Two seams of a robot arm's elbow are each held by eight countersunk M3 screws set radially in a groove. The groove is 72 mm in diameter and 7 mm wide, at the end of a 74 mm link; the heads stand about 0.3 mm above its floor. A cover is wanted that keeps water, milk fat and fingers away from the screws, comes off by hand for service and goes back on. To reach its groove it must pass over a 75 mm barrel. With two seams an arm, 4,000 are needed a year.

An endless elastic ring has no joint to leak and needs no fastener. I mould it in NBR, which stands up to fat as well as water.

Its free bore is 70.8 mm. On the 72 mm groove it stays stretched by 1.7%, and this tension alone holds it over the screw heads. To pass the 75 mm barrel it stretches by 6%, which hands can manage.

The ring is 7 mm wide and so fills the groove from side to side. Its wall is 1.8 mm in a groove 1 mm deep, so when fitted it stands about 0.8 mm proud of the link. The section is a plain rectangle: it goes on either way round, and the mould stays simple.

CAD program (CadQuery, mm):

```python
"""Medium flat ring."""

import cadquery as cq

REBATE, BAND_PROUD, BAND_STRETCH = 1, 0.2, 1.2


class Size:
    """One size of joint. Heights run along its axis from the side port's centre toward the lid."""

    def __init__(self, d, band):
        self.d, self.band = d, band
        self.port_d = self.d - 1
        self.rebate_d = self.port_d - 2 * REBATE


MEDIUM = Size(d=75, band=7)


def ring(bore, outside, height):
    return cq.Workplane("XY").circle(outside / 2).circle(bore / 2).extrude(height)


s = MEDIUM

result = ring(s.rebate_d - BAND_STRETCH, s.port_d + 2 * BAND_PROUD, s.band)
```
